Cables 24 mm thick run through the middle of a robot joint, inside a shaft that spins at 4,040 rpm. Something must keep the two apart. It turns with the slow output and also carries the output's angle to an encoder at the rear.

From the rear face, upward:

- bearing, bore 30, from 1.2 to 5.2;
- encoder hub, bore 30, held by two M2 set screws at 9.2 and later removable; its shim needs a stop at 14;
- spinning shaft, bore 32, from 18 to 48, wider above;
- hardened seal sleeve, bore 31.5, pressed on from 69.5 to 74.5, fitted from the rear;
- output plate, bore 32.4, from 74.5 to 78, sealed by a 30.5 x 1 O-ring; above it a recess 41.2 wide up to 80, with eight M2 threads on a 36 circle.

The top must be flush at 80. Loads are only seal drag and rubbing cables.

With so little load, the space between cables and shaft sets the walls. The bore is 27 mm and the outside 31 mm, so the wall is 2 mm and 0.5 mm stays free to the spinning shaft.

Everything slides on from the rear, so the diameters grow toward the output: 29.98 for bearing and encoder hub, 31, then 31.6 where the seal sleeve presses on, then 32.36 in the plate. The step at 14 is the shim's stop. A short cone leads the sleeve onto its seat. A groove of 29.7 mm under the set screws keeps their marks off the sliding seat, so the hub comes off again.

The flange is 41 mm wide and 2 mm thick, with eight countersunk holes for flush heads. Bore, pilot and seats are turned from 6061 in one chucking, which keeps the rear end true to the output. Both bore ends are chamfered for the cables.

The part in OpenSCAD (millimetres):

```openscad
// Through tube. Goes through its seal with a thin fitting sleeve over the rear end and its shoulder, which is drawn off behind.

$fn = 192;
eps = 0.01;

BORE_D = 27;
LENGTH = 80;
// chamfers: outer edges, lead-ins, thin rims
EDGE = 0.5;
LEAD = 0.3;
BREAK = 0.2;
FIT = 0.04;
SLIDE = 0.02;
OUTPUT_TURN = 11.25;
CLEAR = 2.2;  // clearance holes for M2 screws
SEAL_LEAD = 20;  // angle that sets the length of the cone before the sleeve's seat; the sleeve's grip, left out of that length, steepens the cone to 23.6
PLATE_LOW = 74.5;
PLATE_BORE = 32.4;
TUBE_FLANGE_D = 41;
TUBE_PCD = 36;
TUBE_SCREWS = 8;
TUBE_FLANGE_Z = 78;
TUBE_D = 31;
TUBE_END_D = 30;
TUBE_END_Z = 0.5;
TUBE_GROOVE_D = 30.9;
TUBE_GROOVE_Z = 75.3;
TUBE_GROOVE_W = 1.3;
WEAR_BORE = 31.5;
WEAR_L = 5;
WEAR_GRIP = 0.1;
SINK_D = 4.2;
SLEEVE_TOP = 13.5;
SHIM_T = 0.5;
SET_SCREW_Z = 9.2;
SET_GROOVE_D = 29.7;
SET_GROOVE_W = 2;
TUBE_STEP_Z = SLEEVE_TOP + SHIM_T;

module bolt_circle(pcd, count, turn = 0) {
    for (k = [0 : count - 1])
        rotate(turn + 360 * k / count)
            translate([pcd / 2, 0, 0])
                children();
}

// The point at a distance from one corner towards another.
function towards(corner, other, distance) =
    corner + (other - corner) / norm(other - corner) * distance;

// The corners [diameter, z] of a turned outline, as points [radius, z]; a third number chamfers that corner.
function chamfered(outline) =
    let (n = len(outline), corners = [for (c = outline) [c[0] / 2, c[1]]])
    [for (k = [0 : n - 1])
        each len(outline[k]) > 2
            ? [for (other = [corners[(k + n - 1) % n], corners[(k + 1) % n]])
                towards(corners[k], other, outline[k][2])]
            : [corners[k]]];

// Length of a seal's lead-in cone that rises so far on the diameter.
function lead_length(rise) = rise / 2 / tan(SEAL_LEAD);

// A plain ring.
module band(bore, outside, low, high) {
    rotate_extrude()
        translate([bore / 2, low])
            square([(outside - bore) / 2, high - low]);
}

// A countersunk screw hole, down from the flange's face at z = 0.
module countersunk_hole() {
    depth = LENGTH - TUBE_FLANGE_Z;
    translate([0, 0, -depth - eps])
        cylinder(h = depth + 2 * eps, d = CLEAR);
    translate([0, 0, -SINK_D / 2])
        cylinder(h = SINK_D / 2 + eps, r1 = 0, r2 = SINK_D / 2 + eps);
}

WEAR_Z = PLATE_LOW - WEAR_L;
TUBE_OUTLINE = [
    [BORE_D, TUBE_END_Z, LEAD],
    [TUBE_END_D - SLIDE, TUBE_END_Z, LEAD],
    [TUBE_END_D - SLIDE, TUBE_STEP_Z],
    [TUBE_D, TUBE_STEP_Z, BREAK / 2],
    [TUBE_D, WEAR_Z - lead_length(WEAR_BORE - TUBE_D)],
    [WEAR_BORE + WEAR_GRIP, WEAR_Z],
    [WEAR_BORE + WEAR_GRIP, PLATE_LOW],
    [PLATE_BORE - FIT, PLATE_LOW, BREAK / 2],
    [PLATE_BORE - FIT, TUBE_FLANGE_Z],
    [TUBE_FLANGE_D, TUBE_FLANGE_Z, BREAK],
    [TUBE_FLANGE_D, LENGTH, BREAK],
    [BORE_D, LENGTH, EDGE]
];
SET_GROOVE_Z = SET_SCREW_Z - SET_GROOVE_W / 2;

module tube() {
    difference() {
        rotate_extrude()
            polygon(chamfered(TUBE_OUTLINE));
        band(SET_GROOVE_D, TUBE_FLANGE_D, SET_GROOVE_Z, SET_GROOVE_Z + SET_GROOVE_W);  // keeps the set screws' marks off the seat
        band(TUBE_GROOVE_D, TUBE_FLANGE_D, TUBE_GROOVE_Z, TUBE_GROOVE_Z + TUBE_GROOVE_W);
        translate([0, 0, LENGTH])
            bolt_circle(TUBE_PCD, TUBE_SCREWS, OUTPUT_TURN)
                countersunk_hole();
    }
}

tube();
```
